Design the roof of a 140 g toy quadcopter. Heights count from the floor, plan positions from the craft's middle. The rotor axes stand 150 mm out on the diagonals, and each lifts up to 0.57 N.

The lower shell meets you at z = 96, with a lip 1 mm high inside your rim. It has 16 holes for 1.4 mm screws, 6 mm long with their heads at z = 93.3, and over each hole a recess 3.6 mm wide and 0.8 mm deep: at (±33.5, 4), (0, -31) and (0, 55.9), and on each arm 57 mm out, 9.6 mm toward the waist, and 122.6 mm out, 8.6 mm to either side. A motor cap comes up through each pod: 13 mm round, 12.2 mm inboard of the rotor, with a 7 mm neck out to the rotor's axis. Its flange stops at z = 109.25. A guard's tongue, 22.4 mm wide, enters each pod's end between z = 96.2 and 99.4. Two 1.4 mm screws, 8 mm long, go down through you and the tongue into the drive's carrier, 7.7 mm beyond the rotor's axis and 6.1 mm to either side; their heads sit at z = 100.4. In the lower shell, 101 mm out on each arm, sits a lamp lens with two upright pins, 14 mm apart along the arm, which you back at z = 95.2. A decorative stalk, 6.7 mm wide, stands on the middle line from y = 27.8 to 50.4 (y toward the tail), down to z = 105.5. A 1.7 mm screw at y = 42 pulls it down from inside.

The mould opens straight and takes 300 mm. We need 100,000 a year, as light as they can be.

Lightness and the long reach of the arms decide this part. I mould canopy and arms in one, 0.75 mm thick. From the middle to a pod's tip is 167 mm in plan and about 185 mm along the wall, a flow ratio of about 247, so I choose easy-flowing PP and feed it from inside at the centre. All four arms then fill alike, and only a clipped stump, 2.2 mm thick, remains, out of sight.

A ridge along each arm gives the thin wall depth against bending. Bosses of 3.2 mm with 1.1 mm pilots take the shell screws, and their ends stand 0.8 mm past the seam to find the lower shell. Each pod's roof has a keyhole 0.2 mm wider all round than the cap's outline, so the cap passes and its flange is caught. The guard's slot opens at the seam, which lets the core form it without a slide. The stalk gets a close socket with a 2 mm pad under its screw. The cheeks are 1.2 mm thick, because a decorative groove takes 0.6 mm of them. As drawn, that groove does not come out of a mould that opens straight: its sides lean 38° from the cheek's normal, which points only 34° upward, so its upper sides overhang by up to 18°, or 0.24 mm. Before the mould is cut, these upper sides must lean 58° from the normal, which gives them 2° of draft and widens the groove from 1.3 to 1.8 mm.

The part in build123d (millimetres):

```python
"""Upper shell."""

import math
from copy import deepcopy
from functools import cache
from build123d import *

REACH = 150
ARMS = {"front left": -45, "front right": -135, "rear right": 135, "rear left": 45}
SEAM, DRAFT = 96, 1.5
WALL = 0.75
LIP_HEIGHT = 1
CLEAR_17 = 1.9
PILOT_14, CLEAR_14, BOSS_14, WELL_14 = 1.1, 1.6, 3.2, 3.0
CANOPY = [(-60, 23, 96.6, 19, 97, 11.5, 97.4, 8.5, 96.9, 97.1),
          (-52, 23, 97.7, 18.5, 102.5, 11, 104, 8.5, 102.2, 102.7),
          (-43, 23, 97.7, 19.5, 107, 12.5, 109.5, 9, 107.2, 108),
          (-30, 25, 97.7, 20.7, 111.5, 15.3, 114.7, 12, 112.8, 114),
          (-17, 32, 97.7, 21.2, 115, 17.2, 119, 14.6, 116.8, 118.2),
          (0, 38.2, 97.7, 21.5, 118.5, 17, 122.6, 14.4, 119.2, 120.8),
          (15, 37.8, 97.7, 21, 120.3, 15.5, 124.3, 11.2, 119, 120.2),
          (30, 34, 97.7, 20, 121, 14.2, 124.8, 7.8, 117, 117.8),
          (46, 23.2, 97.7, 18.5, 119.8, 13.3, 122.8, 6.3, 112.5, 113),
          (63, 17.5, 97.7, 15.5, 115.8, 11.8, 118.6, 6, 105, 105.3)]
CANOPY_BULGES = (0, 0.02, 0.08, 0)
NOSE_Y, NOSE_R, TAIL_Y, TAIL_R = -59.2, 40, 61, 50
CHEEK_X, CHEEK_BAND, CHEEK_LEAN, CHEEK_WALL, CHIN_BAND, CHIN_LEAN = 47.6, 2.2, 34, 1.6, 1.2, 48
EYE = [(12.5, 10), (17.3, 1.6), (30.2, 2), (25.3, 6.4), (15, 11)]  # across the cheek, and up its slope
EYE_GROOVE, EYE_DEPTH = 1.3, 0.6
KEEL_Z, POD_TOP = 88.5, 110
ARM = [(27.5, 25.3, 98, 0.4, 112, 93.6, 4, 80),
       (35, 21.3, 98, 0.4, 111.5, 92.7, 4, 81),
       (45, 16.9, 98, 0.4, 110.8, 92, 4, 82.5),
       (56, 13.7, 98, 0.4, 109.8, 92, 4, 83.6),
       (68, 11.6, 98.2, 0.4, 108.6, 91.4, 4, 85.3),
       (84, 10.3, 98.4, 0.4, 107.4, 90.8, 4.5, KEEL_Z),
       (97, 10, 98.4, 0.4, 107, 90.8, 4.5, KEEL_Z),
       (110, 10.2, 98.4, 0.5, 107.4, 90.8, 4.5, KEEL_Z),
       (120, 11, 98.6, 1.7, 108.8, 90.8, 4.5, KEEL_Z),
       (130, 13.2, 100.3, 6, 110.5, 92.6, 5, KEEL_Z),
       (140, 15.9, 101.3, 9.6, 110.8, 94.2, 6, 90),
       (REACH, 17, 101.5, 10.8, 110.8, 94.4, 7, 91)]
CROWN_X, CROWN_LENGTH, CROWN_WIDTH = -2, 14.8, 13.2  # the horseshoe on top of a pod
POD_BOSSES, ROOT_BOSS = [(122.6, 8.6), (122.6, -8.6)], (57, 9.6)  # the root's screw is on the side toward the waist
BODY_BOSSES = [(33.5, 4), (-33.5, 4), (0, -31), (0, 55.9)]  # two at the waist, one toward the nose, one at the tail
SPIGOT = 0.8
BOSS_TOP = 99.9
RIB_X = 86
RIB = 0.85
VENT_X = 122.5
VENT_D = 1.5
SPRUE_D = 2.2  # the stump inside the upper shell
GUARD_HOLES = [(7.7, 6.1), (7.7, -6.1)]
TONGUE_TOP = 99.4
TONGUE_WIDTH = 22.4
GUARD_SEAT_Z = 100.4
TONGUE_PLAY = 0.15
CENTRES = 12.2
CAP_D = 13
NECK_WIDTH = 7
STALK_Y, STALK_Z, STALK_TOP, COLLAR_Z = 42, 110, 133, 129
STALK = [(STALK_Z, 27.8, 50.4, 6.7), (118, 30.4, 50, 6.52), (126, 34.5, 49.5, 6.35), (COLLAR_Z, 35.1, 49.4, 6.29), (STALK_TOP, 35.3, 49.3, 6.2)]  # z, front y, rear y, width
STALK_BAND = (3.8, 0.3)
STALK_FOOT, STALK_FLOOR = 105.5, 2  # the bottom of the stalk's socket, and its thickness under the screw
LAMP_X = 101
LAMP_BOARD = (22, 5.6, 0.8)
LAMP_PINS = 14
BOTTOM = (Align.CENTER, Align.CENTER, Align.MIN)


class Post(BasePartObject):
    """A round boss, pin or cored hole from the height root to the height tip, where it is d across."""

    def __init__(self, d, root, tip, draft=0.5, mode=Mode.ADD):
        plane, length = Plane((0, 0, root), (1, 0, 0), (0, 0, tip - root)), abs(tip - root)
        wide = d / 2 + length * math.tan(math.radians(draft))
        super().__init__(Solid.make_cone(wide, d / 2, length, plane) if draft else Solid.make_cylinder(d / 2, length, plane), mode=mode)


class Pad(BasePartObject):
    """A rib, block or pocket from the height root to the height tip, where it measures length x width, with corners of radius r."""

    def __init__(self, length, width, root, tip, r=0.0, draft=0.5, mode=Mode.ADD):
        more = abs(tip - root) * math.tan(math.radians(draft))
        with BuildPart() as pad:
            with BuildSketch(Plane((0, 0, root), (1, 0, 0), (0, 0, tip - root))):
                RectangleRounded(length + 2 * more, width + 2 * more, r + more) if r else Rectangle(length + 2 * more, width + 2 * more)
            extrude(amount=abs(tip - root), taper=draft)
        super().__init__(pad.part, mode=mode)


def slope(degrees):
    return math.tan(math.radians(degrees))


def blended(rows, count):
    """Rows at even steps of their first column, on curves that pass through the given ones and never overshoot them."""
    rates = [[(v - u) / (b[0] - a[0]) for u, v in zip(a, b)] for a, b in zip(rows, rows[1:])]
    slopes = [rates[0], *([2 * p * q / (p + q) if p * q > 0 else 0 for p, q in zip(a, b)] for a, b in zip(rates, rates[1:])), rates[-1]]
    out = []
    for i in range(count):
        s = rows[0][0] + (rows[-1][0] - rows[0][0]) * i / (count - 1)
        k = max(j for j in range(len(rows) - 1) if j == 0 or rows[j][0] <= s)
        h = rows[k + 1][0] - rows[k][0]
        t = (s - rows[k][0]) / h
        out.append([(1 + 2 * t) * (1 - t) ** 2 * a + t * (1 - t) ** 2 * h * p + t * t * (3 - 2 * t) * b + t * t * (t - 1) * h * q
                    for a, b, p, q in zip(rows[k], rows[k + 1], slopes[k], slopes[k + 1])])
    return out


def half_sections(rows, bulges, inset, side, count):
    """Half sections of a shell, from past the seam to the middle line, as (station, points): corners and the middles of the
    faces between them in turn, moved in by inset. A row is: station, half width at the seam, corners x z ..., z on the middle line."""
    rows, lines = blended(rows, count), []
    for _, width, *rest in rows:
        corners = [Vector(x, z) for x, z in zip(rest[:-1:2], rest[1::2])]
        rim = Vector(width, SEAM)
        corners.insert(0, rim + (rim - corners[0]) * (3 / abs(corners[0].Y - SEAM)))
        line = []
        for a, b, bulge in zip(corners, corners[1:], bulges):
            line += [a, (a + b) / 2 + Vector(b.Y - a.Y, a.X - b.X) * (bulge * side)]
        lines.append([*line, corners[-1], Vector(0, rest[-1]), Vector(-corners[-1].X, corners[-1].Y)])
    out = []
    for i, line in enumerate(lines):
        before, after = max(i - 1, 0), min(i + 1, count - 1)

        def inward(k, a, b):
            way = (line[b] - line[a]).normalized()
            normal = Vector(-way.Y, way.X) * side
            drift = (lines[after][k] - lines[before][k]).dot(normal) / (rows[after][0] - rows[before][0])
            return normal, normal * (inset * math.hypot(1, drift))

        points = [line[0] + inward(0, 0, 1)[1]]
        for k in range(1, len(line) - 1):
            if k % 2:
                points.append(line[k] + inward(k, k - 1, k + 1)[1])
            else:
                (m, p), (n, q) = inward(k, k - 1, k), inward(k, k, k + 2 if k == len(line) - 3 else k + 1)
                points.append(line[k] + (p + q) / (1 + m.dot(n)))
        out.append((rows[i][0], [(p.X, p.Y) for p in points]))
    return out


def outline(points, bulges):
    """A closed wire through corners and middles; faces without a bulge are straight."""
    edges = [Edge.make_spline(points[2 * k:2 * k + 3], parameters=[0, 0.5, 1]) if bulge else Edge.make_line(points[2 * k], points[2 * k + 2])
             for k, bulge in enumerate(bulges)]
    return Wire([*edges, Edge.make_line(points[-1], points[0])])


def lofted(sections, bulges, crown, along):
    """The solid through half sections and their mirror images, along "x" or "y"."""
    wires = []
    for s, half in sections:
        both = half + [(-x, z) for x, z in half[-2::-1]]
        wires.append(outline([Vector(s, x, z) if along == "x" else Vector(x, s, z) for x, z in both], (*bulges, crown, *bulges[::-1])))
    return Solid.make_loft(wires)


def arm_with_pod(rows, bulges, inset, side):
    """An arm up to its rotor's axis, and its last section turned about that axis."""
    sections = half_sections(rows, bulges, inset, side, 18)
    half = sections[-1][1]
    end = [*half[:-1], half[-1], (0, half[-2][1]), (0, half[0][1]), (0, half[0][1])]
    pod = Solid.revolve(Face(outline([Vector(REACH, -x, z) for x, z in end], (*bulges, 0, 0))), 180, Axis((REACH, 0, 0), (0, 0, 1)))
    return lofted(sections, bulges, 0, "x"), pod


def cheek_plane():
    """The sloping facet beside the nose, in the left front arm's frame; its x runs away from the nose."""
    lean = math.radians(CHEEK_LEAN)
    return Plane((CHEEK_X - CHEEK_BAND * slope(DRAFT), 0, SEAM + CHEEK_BAND), (0, 1, 0), (math.cos(lean), 0, math.sin(lean)))


def end_cuts(inset, side):
    """What is trimmed off the centre body: the two cheeks, and the arcs of nose and tail."""
    band, lean, deep, rise = (CHEEK_BAND, CHEEK_LEAN, inset * CHEEK_WALL, 15) if side > 0 else (CHIN_BAND, CHIN_LEAN, inset, 23)
    knee = CHEEK_X - band * slope(DRAFT) - deep
    knee_z = SEAM + side * (band - deep * slope(lean / 2))
    with BuildPart() as cheek:
        with BuildSketch(Plane.XZ):
            Polygon((knee + 8 * slope(DRAFT), knee_z - side * 8), (knee, knee_z), (knee - rise * slope(lean), knee_z + side * rise),
                    (70, knee_z + side * rise), (70, knee_z - side * 8), align=None)
        extrude(amount=45, both=True)
    cuts = [Rot(0, 0, ARMS[arm]) * cheek.part for arm in ("front left", "front right")]
    for y, radius in ((NOSE_Y, NOSE_R), (TAIL_Y, TAIL_R)):
        way = math.copysign(1, y)
        with BuildPart() as end:
            with Locations((0, y, SEAM)):
                Box(60, 20, 64)
            with Locations((0, y - way * radius)):
                Post(2 * (radius - inset - 34 * slope(DRAFT)), SEAM - side * 34, SEAM + side * 34, DRAFT, mode=Mode.SUBTRACT)
        cuts.append(end.part)
    return cuts


def on_arms():
    return PolarLocations(0, 4, 45)


def in_pod(points):
    return Locations(*[(REACH + x, y) for x, y in points])


@cache
def upper_arm(inset):
    rows = [(x, w, w - (band - SEAM) * slope(DRAFT), band, ridge, top, top) for x, w, band, ridge, top, *_ in ARM]
    if inset:  # the ridge is too narrow to be followed inside
        rows = [(x, w, bx, bz, max(ridge, 1), top - max(1 - ridge, 0), top - max(1 - ridge, 0)) for x, w, bx, bz, ridge, top, _ in rows]
    with BuildPart() as arm:
        add(arm_with_pod(rows, (0, 0.035), inset, 1))
        with BuildPart() as crown:
            for z, less in ((SEAM + 6, inset - 0.4), (POD_TOP + 2, inset + 0.1)):
                with BuildSketch(Plane.XY.offset(z)):
                    with Locations((REACH, 0)):
                        Ellipse(CROWN_LENGTH - less, CROWN_WIDTH - less)
            loft()
            split(bisect_by=Plane((REACH + CROWN_X + inset, 0, POD_TOP), z_dir=(1, 0, -slope(8))))
        split(bisect_by=Plane.XY.offset(POD_TOP - inset), keep=Keep.BOTTOM)
    return arm.part


@cache
def canopy(inset):
    rows = [(y, w, w - (band - SEAM) * slope(DRAFT), band, *rest) for y, w, band, *rest in CANOPY]
    with BuildPart() as body:
        add(lofted(half_sections(rows, CANOPY_BULGES, inset, 1, 18), CANOPY_BULGES, 1, "y"))
        add(end_cuts(inset, 1), mode=Mode.SUBTRACT)
        with BuildSketch(Plane.XY.offset(STALK_FOOT - inset)):  # the stalk's keyed socket
            add(stalk_section(STALK[0], -0.03 - inset))
        extrude(amount=16, taper=-0.5, mode=Mode.SUBTRACT)
    return body.part


@cache
def upper_body(inset):
    """The upper shell's outside, or with an inset what lies that deep in its wall; it runs on past the seam."""
    with BuildPart() as body:
        add(canopy(inset))
        with on_arms():
            add(upper_arm(inset))
    return body.part


def keyhole(more):
    """The motor cap's outline, grown by more."""
    with BuildSketch() as sketch:
        with Locations((-CENTRES, 0)):
            Circle(CAP_D / 2 + more)
        SlotCenterPoint((-CENTRES / 2, 0), (0, 0), NECK_WIDTH + 2 * more)
    return sketch.sketch


def stalk_section(row, inset, band=False):
    """With band, all but a strip down the front is set back."""
    _, front, rear, width = row
    back = STALK_BAND[1] if band else 0
    with BuildSketch() as sketch:
        with Locations((0, (front + back + rear) / 2)):
            RectangleRounded(width - 2 * inset, rear - front - back - 2 * inset, max(1 - inset, 0.3))
        if band and not inset:
            with Locations((0, front + 1)):
                Rectangle(STALK_BAND[0], 2)
    return sketch.sketch


def eye_groove():
    """The V-groove round the left eye."""
    with BuildPart() as groove:
        with BuildSketch(cheek_plane().offset(0.2)):
            Polygon(*[(-across, up) for across, up in EYE[::-1]], align=None)
        extrude(amount=-EYE_DEPTH - 0.2, taper=38)
        with BuildSketch(cheek_plane().offset(-EYE_DEPTH - 0.1)):
            Polygon(*[(-across, up) for across, up in EYE[::-1]], align=None)
            offset(amount=-EYE_GROOVE + 0.4, kind=Kind.INTERSECTION)
        extrude(amount=EYE_DEPTH + 0.4, taper=38, mode=Mode.SUBTRACT)
    return Rot(0, 0, ARMS["front left"]) * groove.part


def guard_slot():
    with BuildPart() as slot:
        with Locations((REACH + 14, 0)):
            Pad(12, TONGUE_WIDTH + 0.3, SEAM - 1, TONGUE_TOP + 0.2, draft=3)
    return slot.part


def at_roots(part):
    """What lies at the root of an arm, on all four, each toward the waist."""
    return [Rot(0, 0, angle) * (part if angle % 180 == 135 else part.mirror(Plane.XZ)) for angle in ARMS.values()]


def upper_boss(x, y, tie, foot):
    """A boss for a shell screw, and the rib, tie thick and down to the height foot, that joins it to the arm's side."""
    with BuildPart() as boss:
        with Locations((x, y)):
            Post(BOSS_14, POD_TOP + 10, SEAM - SPIGOT)
            chamfer(edges().sort_by(Axis.Z)[0], 0.3)
            with Locations((0, math.copysign(2.5, y))):
                Pad(tie, 4, POD_TOP + 10, foot)
    return boss.part


def arm_place(angle, x=0, y=0, z=0, turn=(0, 0, 0)):
    return Location((0, 0, 0), (0, 0, angle)) * Location((x, y, z), turn)


def arms(x=0, y=0, z=0, turn=(0, 0, 0)):
    """The same place on each of the four arms."""
    return [arm_place(angle, x, y, z, turn) for angle in ARMS.values()]


SHELL_HOLES = [*[tuple(place.position)[:2] for x, y in POD_BOSSES for place in arms(x, y)],
               *[tuple(arm_place(angle, ROOT_BOSS[0], ROOT_BOSS[1] * (1 if angle % 180 == 135 else -1)).position)[:2] for angle in ARMS.values()], *BODY_BOSSES]

with BuildPart() as fittings:  # what one arm has inside
    add([upper_boss(x, y, BOSS_14 - 0.6, SEAM) for x, y in POD_BOSSES])
    with in_pod(GUARD_HOLES):
        Post(WELL_14 + 1.6, POD_TOP, TONGUE_TOP + TONGUE_PLAY)
    with Locations((RIB_X, 0)):  # a rib, with two legs that stand behind the lip
        Pad(RIB, 24, POD_TOP, SEAM + 5)
        with GridLocations(0, 14.6, 1, 2):
            Pad(RIB - 0.15, 2, POD_TOP, SEAM)
    with Locations((LAMP_X, 0)), GridLocations(LAMP_PINS, 0, 2, 1):  # posts that back the lens's pins
        Post(1.7, POD_TOP, SEAM - SPIGOT)
    with BuildPart(mode=Mode.INTERSECT):
        add(upper_arm(WALL / 2))
        with Locations((LAMP_X, 0, KEEL_Z)):
            Box(LAMP_BOARD[0], 6, 8, align=BOTTOM)
with BuildPart() as holes:
    with in_pod(GUARD_HOLES):
        Post(WELL_14, POD_TOP + 1, GUARD_SEAT_Z)
        Post(CLEAR_14, POD_TOP, TONGUE_TOP - 1, 0)
    with Locations((VENT_X, 0)):
        Post(VENT_D, POD_TOP + 1, POD_TOP - 4, 0)
    with BuildSketch(Plane((REACH, 0, POD_TOP - WALL - 0.3))):
        add(keyhole(0.2))
    extrude(amount=2)
with BuildPart() as root:
    add(upper_boss(*ROOT_BOSS, RIB, SEAM + LIP_HEIGHT + 0.3))
    add(upper_arm(WALL / 2), mode=Mode.INTERSECT)
with BuildPart() as bosses:
    with Locations(*BODY_BOSSES):
        Post(BOSS_14, POD_TOP + 10, SEAM - SPIGOT)
    chamfer(edges().group_by(Axis.Z)[0], 0.3)
    add(canopy(WALL / 2), mode=Mode.INTERSECT)
with BuildPart() as shell:
    add(upper_body(0))
    split(bisect_by=Plane.XY.offset(SEAM))
    add(upper_body(WALL), mode=Mode.SUBTRACT)
    with on_arms():
        add(guard_slot(), mode=Mode.SUBTRACT)
        add(fittings.part)
        add(holes.part, mode=Mode.SUBTRACT)
    add([*at_roots(root.part), *bosses.solids()])
    add([eye_groove(), eye_groove().mirror(Plane.YZ)], mode=Mode.SUBTRACT)
    with Locations((0, STALK_Y)):  # the pad under the stalk's screw
        Post(6, STALK_FOOT - WALL / 2, STALK_FOOT - STALK_FLOOR, 10)
        Post(CLEAR_17, STALK_FOOT + 1, STALK_FOOT - STALK_FLOOR - 1, 0, mode=Mode.SUBTRACT)
    with Locations(*SHELL_HOLES):
        Post(PILOT_14, SEAM - 2, BOSS_TOP, 0, mode=Mode.SUBTRACT)
    spine_z = next(row[-1] for row in CANOPY if row[0] == 0)
    Post(SPRUE_D, spine_z - WALL / 2, SEAM - SPIGOT)  # the sprue stands inside, equally far from all four pods, and is clipped here

result = deepcopy(shell.part)
```
